Twelve motor coils are joined by four copper rings, and this piece holds the rings apart behind the winding. Heights are from its underside.

- It rests on the winding's end insulator, which has three 2.5 mm holes, 3 mm deep, on a 112.5 mm circle at 30°, 150° and 270°.
- Rings: 1 mm thick and 2 mm high, at mean radii of 40.4, 43.8, 47.2 and 50.6 mm. Forks stand 3 mm above them and must stay free for welding tongs.
- Neighbouring strips need at least 3 mm of creepage at 220 V. Impregnating resin covers the forks.
- Coil ends of 0.85 mm rise at 53.2 mm radius in six pairs, 6° apart, centred at −15° and every 60° on.
- A cover stands on its edge, 1.5 mm up, and pilots in a 76.6 mm bore.
- The housing around it has a 118 mm bore.
- Up to 130 °C; flame-retardant.

The rings are live at different phases and only 3.4 mm apart, so creepage decides the section. Each ring lies in a groove 1.1 mm wide at the bottom, with a 1 mm floor. The walls between are 2.25 mm thick at the top and rise 0.6 mm above the copper. From strip to strip the surface path is 0.6 + 2.25 + 0.6 = 3.45 mm. From a fork to a neighbouring strip it is only 2.25 + 0.6 = 2.85 mm, just short of the 3 mm, and where forks of two rings stand side by side only 2.4 mm is left. So at every fork the resin has to insulate. Because the walls end at 3.6 mm, the forks still stand clear for the tongs.

I mould it in flame-retardant, glass-filled PBT. The underside is flat but for its pins and forms the parting face, and all grooves open the same way. With parallel walls, the grooves would drag on the tool over their 2.6 mm of depth. So each groove wall leans by 0.5°, which widens the mouth to 1.15 mm and costs only 0.05 mm of creepage.

Outside the walls, a flange 1.5 mm thick and 116 mm across carries the cover. Six notches, 8.5 mm wide, each let a pair of coil ends rise past the walls before they are bent inward to their forks. Three pins, 2.1 mm thick and 2.5 mm long, fix the angle on the insulator.

The model, in build123d:

```python
"""Bus carrier. A ring with a groove for each phase and the star point, 3.45 of creepage apart. The coil ends pass its notches and are bent in over the walls."""

from build123d import *

LEAD_IN = 0.5
SLOTS = 12
STACK_MARK_ANGLE = 30
POST_CIRCLE = 112.5
POST_PIN_D = 2.1
POST_PIN_L = 2.5
BUS = {"U": (40.4, -5.6, (0, 7)), "V": (43.8, 0, (3, 8)), "W": (47.2, 5.6, (-1, 4)), "N": (50.6, None, (1, 2, 5, 6, 9, 10))}
BUS_T = 1
BUS_PLAY = 0.1  # at the groove's floor
GROOVE_SLOPE = 0.00873  # 0.5 degrees of draft on each wall
BUS_FLOOR, BUS_CARRIER_T, BUS_FLANGE_T, BUS_CARRIER_D, BUS_WALLS_D, BUS_CARRIER_BORE, EXIT_NOTCH_W = 1, 3.6, 1.5, 116, 105, 76.6, 8.5


def half_section(*corners):
    """A closed outline of (radius, z), to be revolved about Z. A corner with a third value is rounded by it."""
    with BuildSketch(Plane.XZ) as outline:
        with BuildLine():
            Polyline(*[corner[:2] for corner in corners], close=True)
        make_face()
        for r, z, rounding in [corner for corner in corners if len(corner) == 3]:
            fillet(outline.vertices().sort_by_distance((r, z, 0))[0], rounding)
    return outline.sketch


def locating_pin():
    """Moulded on, from z = 0 down."""
    with BuildPart() as pin:
        revolve(half_section((0, 0), (POST_PIN_D / 2, 0), (POST_PIN_D / 2, LEAD_IN - POST_PIN_L), (POST_PIN_D / 2 - 0.3, -POST_PIN_L), (0, -POST_PIN_L)), Axis.Z)
    return pin.part


bore, walls, rim = BUS_CARRIER_BORE / 2, BUS_WALLS_D / 2, BUS_CARRIER_D / 2
floor = (BUS_T + BUS_PLAY) / 2  # half the groove's width there
top = floor + BUS_CARRIER_T * GROOVE_SLOPE  # the cut runs on above the walls
with BuildPart() as carrier:
    revolve(half_section((bore, 0), (rim, 0), (rim, BUS_FLANGE_T), (walls, BUS_FLANGE_T), (walls - 0.1, BUS_CARRIER_T), (bore + 0.1, BUS_CARRIER_T)), Axis.Z)
    with BuildSketch(Plane.XZ):
        with Locations(*[(radius, BUS_FLOOR) for radius, *_ in BUS.values()]):
            Polygon((-floor, 0), (floor, 0), (top, BUS_CARRIER_T), (-top, BUS_CARRIER_T), align=None)
    revolve(axis=Axis.Z, mode=Mode.SUBTRACT)
    with BuildSketch():
        with PolarLocations(walls + 0.1, SLOTS // 2, -180 / SLOTS):
            RectangleRounded(rim - walls + 2, EXIT_NOTCH_W, 0.8, align=(Align.MIN, Align.CENTER))
    extrude(amount=BUS_FLANGE_T, mode=Mode.SUBTRACT)
    with PolarLocations(POST_CIRCLE / 2, 3, STACK_MARK_ANGLE):
        add(locating_pin())

result = carrier.part
```
